When someone tugs the cable of a fibre panel, its central strength member must take the pull, not the glass. This piece grips the member inside the drawer. Datum: on the drawer's floor, midway between two fixing holes; y runs back towards the cable.

- Strength member: rod of 2 to 4 mm, entering from behind with its axis about 22.8 mm above the floor.
- Fixing: M4 x 8 screws from below through the 1.2 mm floor, at y ±6.5.
- The cable entry's thread ends at y 34.
- Fibre tubes leave the cable at the same height and must get past to the front without a sharp bend.
- Pull: 100 N backwards.
- Gripped and released from above with a small spanner.
- A steel rod must be earthed to the floor.
- Indoors; 6,000 a year.

A block of mild steel, edge-on to the cable, lets the tubes pass: it is only 10 mm wide and 25 mm long. Stock round-edged flat bar has that section, so I saw off 33 mm, drill it in a jig and tap it. Zinc plating resists rust and still conducts. The floor is powder coated on both faces, and the floor screws stand clear in 5 mm holes with their heads on the coat. So the screws alone give a steel rod no sure path to earth. I therefore ask the floor's designer to have a patch of 12 x 27 mm, centred between the two holes, masked from the coat, so that the zinc sits on bare steel. The screws let the bar shift by 0.5 mm, and the patch reaches 1 mm past it all round. Until the floor's drawing calls for this patch, a steel rod has no sure path to earth, so that must come before the bar is made. The earth path must then be tested.

A 5 mm hole runs through lengthwise. Its floor is 21.5 mm up, so a 2.5 mm rod lies in line with the cable. Two M4 x 10 bolts from above press the rod onto that solid floor. They reach rods down to 1.5 mm and have 6.5 mm of thread.

At 0.2 N m each bolt presses with about 250 N. With two bolts, two faces and a friction of 0.2, that holds 200 N, twice the pull.

The pull also tips the bar: 100 N x 22.8 mm puts about 110 N on the front floor screw, little for an M4. The lower threads are 8.5 mm deep and stop well short of the rod's hole.

The part in OpenSCAD (millimetres):

```openscad
// Anchor bar. Stands edge-on to the cable, so the tubes pass beside it; two bolts press the strength member on the solid floor of its hole

$fn = 96;

M4 = 4;
pilot_d = 3.3;  // M4 is tapped
gland_z = 24;
bar = [10, 25];
bar_r = 4;
bar_h = 33;
bar_pitch = 13;
rod_hole = 5;
bar_thread = 8.5;
bar_pilot = 10;
eps = 0.01;

module body() {
    linear_extrude(bar_h)
        offset(r = bar_r)
            square([bar[0] - 2 * bar_r, bar[1] - 2 * bar_r], center = true);
}

module rod() {
    translate([0, 0, gland_z])
        rotate([90, 0, 0])
            cylinder(d = rod_hole, h = 2 * bar[1], center = true);
}

module holes(d, h) {
    for (y = [-bar_pitch / 2, bar_pitch / 2])
        translate([0, y, 0])
            cylinder(d = d, h = h);
}

difference() {
    body();
    rod();
    translate([0, 0, bar_h - bar_thread]) holes(M4, bar_thread + eps);
    translate([0, 0, -eps]) {
        holes(M4, bar_thread + eps);
        holes(pilot_d, bar_pilot + eps);
    }
}
```
